Two of these, back to back, make the metal core of an air cylinder's piston; we need 40,000 a year, all alike. Zero is the plane where they meet.

- They slide on a 5.97 mm rod stub. An O-ring 6 x 1.2 lies around the stub at zero and must seal against it and both discs.
- A ring magnet 19 x 14 x 2 mm and, around it, a slit ring 24.85 x 19 x 2 mm sit centred on zero, held between the pair but not squeezed. Switches outside the cylinder must sense the magnet.
- The rod's shoulder, 9.97 mm across, bears on one disc at 3 mm; a 12 mm washer bears on the other. The nut clamps with about 3.3 kN.
- Rubber is bonded to the outside. It passes on blows from the end stop, estimated at up to 1.9 kN, at a mean radius of 9.1 mm. The cylinder's bore is 25 mm.

6061-T6 is non-magnetic, so it does not short-circuit the magnet's field, and it turns quickly from bar. Hub, vee and hole are cut in one chucking and so run true.

The 13.95 mm hub centres the magnet. The flange starts at 1.05 mm, which gives the 2 mm rings a 2.1 mm space: held, but not squeezed. The hubs meet first and carry the 3.3 kN on metal.

A 45° countersink, 1.2 mm deep, forms half of the O-ring's vee. The closed vee leaves room for a 1.0 mm circle, so the 1.2 mm cord is squeezed by 16%.

The flange is 20.6 mm across and 1.95 mm thick. The blow acts 2.1 mm outside the hub: 1,900 × 2.1 / (2π × 7) = 91 N mm per mm, or about 143 MPa in bending, roughly half of yield. The rim's 0.5 mm chamfer removes a sharp edge under the rubber.

The part in FreeCAD (millimetres):

```python
"""Piston disc."""

import FreeCAD as App
import Part
from FreeCAD import Vector

LEAD = 0.3  # lead-in chamfer of hub and hole
MAGNET_BORE = 14
MAGNET_T = 2
DISC_D, DISC_T, DISC_EDGE = 20.6, 3, 0.5
DISC_HOLE = 6
DISC_HUB_D = MAGNET_BORE - 0.05  # the hubs touch, so the nut's force passes through metal only
DISC_STEP = MAGNET_T / 2 + 0.05  # the flanges stand clear of magnet and guide ring
VEE = 1.2  # the discs' two countersinks squeeze this O-ring by 16% against the stub and each of them


def half_section(*points):
    """A face of (radius, height) points, to revolve about Z."""
    corners = [Vector(r, 0, z) for r, z in points]
    return Part.Face(Part.makePolygon(corners + corners[:1]))


hole, hub, rim = DISC_HOLE / 2, DISC_HUB_D / 2, DISC_D / 2
disc = half_section((hole, VEE), (hole + VEE, 0), (hub - LEAD, 0), (hub, LEAD), (hub, DISC_STEP), (rim, DISC_STEP),
                    (rim, DISC_T - DISC_EDGE), (rim - DISC_EDGE, DISC_T), (hole + LEAD, DISC_T), (hole, DISC_T - LEAD)
                    ).revolve(Vector(0, 0, 0), Vector(0, 0, 1), 360)

result = disc
Part.show(result)
```
